- Holds an air filter and a hand-operated shut-off valve at the end of a crate gripper, where staff can reach them.
- Datum: the deck's top face for heights, the gripper's vertical axis for distances.
- Deck: two 6.6 mm holes at 475 mm, 32 apart. Two square tubes along the deck leave 74 mm between them; another crosses above, from 505 to 545 mm, 50 mm up.
- Upper plate: vertical edge at 570 mm, with two M6 threads 44 apart at 410 mm height.
- Valve, 0.9 kg: on the inner side, centred at 646 mm, top at 706; two M6 threads, 70 apart vertically.
- Filter, 0.9 kg: on the outer side; two M6 screws 48 apart at 490 mm height.
- A hand may pull the valve with 200 N.
- Wet; 500 a year.

One folded strip can reach all four neighbours. Its foot lies on the deck and runs inward under the cross tube, so that its screws come out at 475 mm, where a key gets down to them. The upright's inner face stands at 570 mm, against the plate's edge, and the top folds inward over the valve at 726 mm. A width of 70 mm passes between the two tubes.

The thickness follows from the hand on the valve. It bends the upright 236 mm above the plate's screws, where two holes leave 57 mm of width: 200 × 236 / (57 × 6² / 6) = 138 MPa. At 4 mm it would be 310 MPa, beyond the yield of 304, so the sheet is 6 mm.

Its thickness also holds the filter's threads. The valve's screws pass through from outside. It is laser cut, folded with a 9 mm inner radius, drilled and tapped; stainless needs no paint in the wet.

CAD program (OpenSCAD, mm):

```openscad
// Head mast. z = 0 lies 596 mm above the deck's top face, and x = 0 on the gripper's vertical axis.

$fn = 96;
eps = 0.01;

M6 = 6;
M6_CLEAR = 6.6;

HUB_H = 180;
BRIDGE_T = 12;
DECK_Z = -600;
DECK_T = 4;
HEAD_PLATE_Z = -HUB_H - BRIDGE_T;
MAST_X = 576;
MAST_T = 6;
MAST_W = 70;
MAST_TOP = 130;
MAST_FOOT_Z = DECK_Z + DECK_T;
MAST_FOOT_END = 455;
MAST_TOP_END = 510;
MAST_FOOT_SCREWS_X = 475;
MAST_FOOT_SCREWS = 32;  // distance between the two screws
MAST_SCREWS_Z = HEAD_PLATE_Z + BRIDGE_T / 2;
MAST_SCREWS = 44;
SHUT_OFF_Z = 50;
SHUT_OFF_SCREWS = 70;
FILTER_Z = -130;
FILTER_SCREWS = [[-24, 24], [24, 24]];

bend_radius = 1.5 * MAST_T;

function arc(centre, r, from, to) =
    [for (k = [0 : $fn / 4]) let (a = from + (to - from) * k / ($fn / 4))
        centre + r * [cos(a), sin(a)]];

// The section of the bent sheet, in x and z.
module folded() {
    outer_radius = bend_radius + MAST_T;
    foot_bend = [MAST_X - outer_radius, MAST_FOOT_Z + outer_radius];
    top_bend = [MAST_X - outer_radius, MAST_TOP - outer_radius];
    polygon(concat(
        [[MAST_FOOT_END, MAST_FOOT_Z]],
        arc(foot_bend, outer_radius, -90, 0),
        arc(top_bend, outer_radius, 0, 90),
        [[MAST_TOP_END, MAST_TOP], [MAST_TOP_END, MAST_TOP - MAST_T]],
        arc(top_bend, bend_radius, 90, 0),
        arc(foot_bend, bend_radius, 0, -90),
        [[MAST_FOOT_END, MAST_FOOT_Z + MAST_T]]
    ));
}

// A hole through the sheet, up along z from its lower face.
module through(d) {
    translate([0, 0, -eps])
        cylinder(d = d, h = MAST_T + 2 * eps);
}

// A hole through the upright at a spot in y and z.
module upright_hole(y, z, d) {
    translate([MAST_X - MAST_T, y, z])
        rotate([0, 90, 0])
            through(d);
}

module mast_holes() {
    for (side = [-1, 1]) {
        translate([MAST_FOOT_SCREWS_X, side * MAST_FOOT_SCREWS / 2, MAST_FOOT_Z])
            through(M6_CLEAR);
        upright_hole(side * MAST_SCREWS / 2, MAST_SCREWS_Z, M6_CLEAR);
        upright_hole(0, SHUT_OFF_Z + side * SHUT_OFF_SCREWS / 2, M6_CLEAR);
    }
    // tapped through
    for (spot = FILTER_SCREWS)
        upright_hole(spot[0], FILTER_Z + spot[1], M6);
}

module mast() {
    difference() {
        rotate([90, 0, 0])
            linear_extrude(height = MAST_W, center = true)
                folded();
        mast_holes();
    }
}

mast();
```
